A hard plastic ring pulls on the finger just behind its middle joint, and the wearer needs something soft between the two. This size serves the index and middle finger: two per device, 80 a year. Other wearers will need other bores.

Datum: the ring's front face, measured back along its axis. The ring is 8.5 mm wide, 23.5 mm inside and 28.5 mm outside. Its bore has a groove 0.4 mm deep, with a square shoulder 4.25 mm back from the face. The groove is full depth for 1 mm and then runs out at 30°. The liner goes in from the front.

A 21.5 mm ring gauge just passes the middle joint. The ring presses on the finger with about 14 N in a normal grip and 79 N at the wrist's full force. The liner must stay in when the ring is pulled off, yet come out for washing. It touches skin all day.

The bore is the gauge's 21.5 mm, so the collar just passes the joint. That leaves a wall of about 1 mm inside the ring, which must be soft and safe on skin: flexible resin of 80 Shore A, in a grade certified for lasting skin contact. An ordinary flexible resin won't do, since uncured remains can bring on a skin allergy; each collar is washed and cured just as the maker of that grade prescribes. Printing it means that another wearer's bore is only a changed number.

The sleeve is 8 mm long and 0.1 mm larger than the ring's bore, so it sits without rattling. A barbed bead 0.35 mm high snaps into the groove. Its 30° slope leads it in and its square ledge holds it; pinching the soft collar frees it.

A flange of 27 mm stops it at the ring's face and stays 0.75 mm inside the ring's outside. At 2.3 mm thick it also lengthens the bearing to about 9 mm, so 14 N give some 0.07 MPa on the skin. Its edges are rounded by 1 mm on the side of the finger's middle joint.

CAD program (build123d, mm):

```python
"""Rear collar."""

from math import radians, tan
from build123d import *

RING_W = 8.5
REAR_SEAT_D = 23.5
BEAD_H, BEAD_W, BEAD_LEAD = 0.4, 1, 30  # a barbed bead round the collar catches in a groove in the bore; pinching the soft collar frees it
REAR_FLANGE_T = 2.3
FLANGE_OVER = 3.5
FLANGE_R = 1
COLLAR_GRIP, COLLAR_SHORT, COLLAR_LEAD = 0.1, 0.5, 0.3
REAR_BORE = 21.5
UPWARD, DOWNWARD = (Align.CENTER, Align.CENTER, Align.MIN), (Align.CENTER, Align.CENTER, Align.MAX)


def bead(r):
    """The bead round a collar of that radius: its ledge lies on z = 0, and its lead-in points down. A ring has the same shape as a groove."""
    with BuildPart() as ring:
        with BuildSketch(Plane.XZ):
            Polygon((r, 0), (r, -BEAD_W - BEAD_H / tan(radians(BEAD_LEAD))), (r + BEAD_H, -BEAD_W), (r + BEAD_H, 0), align=None)
        revolve(axis=Axis.Z)
    return ring.part


seat_d = REAR_SEAT_D
flange_t = REAR_FLANGE_T
bore = REAR_BORE

seat_r = seat_d / 2
catch = bead(seat_r)
with BuildPart() as collar:
    Cylinder((seat_d + FLANGE_OVER) / 2, flange_t, align=UPWARD)
    Cylinder(seat_r + COLLAR_GRIP / 2, RING_W - COLLAR_SHORT, align=DOWNWARD)
    with Locations((0, 0, -RING_W / 2)):
        add(catch)
    Hole(bore / 2)
    chamfer(collar.faces().sort_by(Axis.Z)[0].edges(), COLLAR_LEAD)
    fillet(collar.faces().sort_by(Axis.Z)[-1].edges(), FLANGE_R)

result = collar.part
```
